- End stop for a charging cable's hanger, which a sprung rope draws up under a fixed guide. It travels with the hanger and softens the arrival.
- Datum: the shoulder of the rope's end fitting, 11 mm across, axis upright.
- Above the shoulder stands a crimped sleeve, 7 mm in diameter and 18 mm long. A 3 mm rope leaves its top.
- The guide's underside comes to rest 29 mm above the shoulder. It is 18 mm across, with two flats 17 mm apart, and its mouth flares to 15.5 mm.
- At rest the rope pulls 101 N against 87 N of hanging weight, which leaves 14 N on the part.
- Arrival: 8.9 kg at an estimated 0.5 m/s, or ½ × 8.9 × 0.5² = 1.1 J, to be tested.
- It must stay on the sleeve when the hanger is pulled down.
- Outdoors under a cover: damp, salt, -25 to 45 °C.
- 1600 a year.

The stop has to take about 1.1 J at each return and then sit under 14 N. I mould it in EPDM rubber, which stays soft in frost and resists ozone.

It is 29 mm long, to fill the space between shoulder and guide. The outside is ribbed, swinging between 14 and 18 mm in diameter, so it yields more easily at first than a plain cylinder of 18 mm. The top is a full 18 mm, because the guide's mouth is 15.5 mm wide and a 14 mm end would be drawn into it.

The lower bore is 6.8 mm and 20 mm deep. It grips the 7 mm sleeve by 0.2 mm, so the buffer rides along with the hanger. Above it the bore narrows to 4 mm, which leaves the 3 mm rope free. Between the sleeve's tip and the guide lie 11 mm, 9 mm of them rubber round the rope, so metal doesn't strike metal.

The mould parts along the axis, and a stepped core pin forms both bores.

The part in FreeCAD (millimetres):

```python
"""Rope buffer."""

import FreeCAD as App
import Part
from FreeCAD import Vector

GUIDE_Z = 1949
HANGER_Z = 1869
CLAMP_TOP = 30


def turned(profile):
    """A body of revolution about z, from corners (radius, z)."""
    points = [Vector(r, 0, z) for r, z in profile]
    face = Part.Face(Part.makePolygon(points + points[:1]))
    return face.revolve(Vector(0, 0, 0), Vector(0, 0, 1), 360)


EYE_H = 21  # of the rope end, over the clamp
BUFFER_H = GUIDE_Z - HANGER_Z - CLAMP_TOP - EYE_H

ribs = [(7 + 2 * (k % 2), BUFFER_H * k / 8) for k in range(8)] + [(9, BUFFER_H)]

result = turned([(3.4, 0), *ribs, (2, BUFFER_H), (2, 20), (3.4, 20)])
Part.show(result)
```
